Each motor pod of a spraying drone is closed from below by a cover. It also cools the speed controller and carries the rod of a spray nozzle.

Heights are from the arm's axis, positions from the rotor's axis.
- Housing: round rim at −20 mm, 88 mm across, with four M3 threads on a 38.5 mm radius at 45°. A 1.5 mm rubber gasket lies between and should be squeezed to 1.2 mm.
- Controller: underside at −16 mm. Its transistors lose about 7 W within a 44 mm circle, through a soft 1.5 mm pad of 3 W/m K that should be squeezed to about 1.15 mm.
- Nozzle rod: central M6 stud, 10 mm long, on a 38 mm flange that seats at −28 mm; sealed by an 8 × 1.5 mm O-ring.
- Sprayed and rinsed from below.
- 2,000 a year.

The heat must cross to the outside, so the cover is metal, and its dished shape at 2,000 a year suits die casting in A380.

Its middle rises as a 44 mm plateau to −17.15 mm, 1.15 mm under the board. The pad then costs 7 W × 1.15 mm / (3 W/m K × 1,520 mm²), less than 2 K.

The screws alone would crush the gasket unevenly. Four 5 mm pads, 1.2 mm high, stand round the screw holes and stop on the housing's rim, which sets the squeeze of both gasket and thermal pad.

The plateau is hollow underneath, which avoids a thick lump. A boss in the hollow takes the M6 thread, almost 10 mm long, and the rod's flange also bears on the hollow's 35 mm edge. The thread runs right through, so the O-ring gets a recess in the boss's end. The casting is fed at this centre, and the tapping drill removes the sprue.

The part in CadQuery (millimetres):

```python
"""Pod cover."""

import math
import cadquery as cq

CLEAR = {3: 3.4, 4: 4.5, 5: 5.5}  # ISO 273 clearance holes
SQUEEZE = 0.3
POD_RIM = -20
CAST_DRAFT = 2
POD_BOSS_R = 38.5
POD_BOSS_D = 7
SEAL_T, SEAL_BORE, COVER_D, COVER_FOOT_D, COVER_BOTTOM, COVER_RIM_T = 1.5, 69, 88, 74, -28, 2.5
COVER_TOP = POD_RIM - SEAL_T + SQUEEZE
COVER_STOP_D = 5
ROD_RING_SEAT = (11.1, 1.2)
ESC_Z = -16
PAD_D = 44
PAD_GAP = 1.15
COVER_HOLLOW_D = 35
DOWN = cq.Vector(0, 0, -1)


def ring_of(radius, count, start=45):
    return [(radius * math.cos(a), radius * math.sin(a)) for a in (math.radians(start + 360 * k / count) for k in range(count))]


CAST_SLOPE = math.tan(math.radians(CAST_DRAFT))
COVER_SCREWS = ring_of(POD_BOSS_R, 4)


def cover_blank():
    """A dish with a raised middle that takes the controller's heat."""
    plateau, floor = ESC_Z - PAD_GAP, COVER_BOTTOM + COVER_RIM_T
    section = [(0, COVER_BOTTOM), (14, COVER_BOTTOM), (15, plateau - 3), (COVER_HOLLOW_D - 1, plateau - 3), (COVER_HOLLOW_D, COVER_BOTTOM),
               (COVER_FOOT_D, COVER_BOTTOM), (COVER_D - 4 * CAST_SLOPE, COVER_TOP - 2), (COVER_D, COVER_TOP), (SEAL_BORE, COVER_TOP), (SEAL_BORE - 3, floor),
               (PAD_D + 2, floor), (PAD_D, plateau), (0, plateau)]
    dish = (
        cq.Workplane("XZ")
        .polyline([(d / 2, z) for d, z in section])
        .close()
        .revolve(360, (0, 0), (0, 1))
        .edges("%CIRCLE")
        .filter(lambda edge: min(abs(edge.Center().z - z) for z in (floor, plateau - 3)) < 0.001)
        .fillet(1)
    )

    seat_d, seat_depth = ROD_RING_SEAT
    seat = cq.Workplane("XY", origin=(0, 0, COVER_BOTTOM)).circle(seat_d / 2).extrude(seat_depth)
    stops = (
        cq.Workplane("XY", origin=(0, 0, COVER_TOP))
        .pushPoints(COVER_SCREWS)
        .circle(COVER_STOP_D / 2)
        .extrude(POD_RIM - COVER_TOP)
    )
    pocket = cq.Solid.makeCone(
        POD_BOSS_D / 2,
        POD_BOSS_D / 2 + 8 * math.tan(math.radians(2 * CAST_DRAFT)),
        8,
        pnt=cq.Vector(0, 0, COVER_TOP - COVER_RIM_T),
        dir=DOWN,
    )
    pockets = cq.Workplane("XY").pushPoints(COVER_SCREWS).eachpoint(lambda loc: pocket.moved(loc))
    return dish.cut(seat).union(stops).cut(pockets)


bore = cq.Workplane("XY").circle(6 / 2).extrude(COVER_BOTTOM)
screw_holes = (
    cq.Workplane("XY", origin=(0, 0, POD_RIM))
    .pushPoints(COVER_SCREWS)
    .circle(CLEAR[3] / 2)
    .extrude(-(SEAL_T + COVER_RIM_T))
)

result = cover_blank().cut(bore).cut(screw_holes)
```
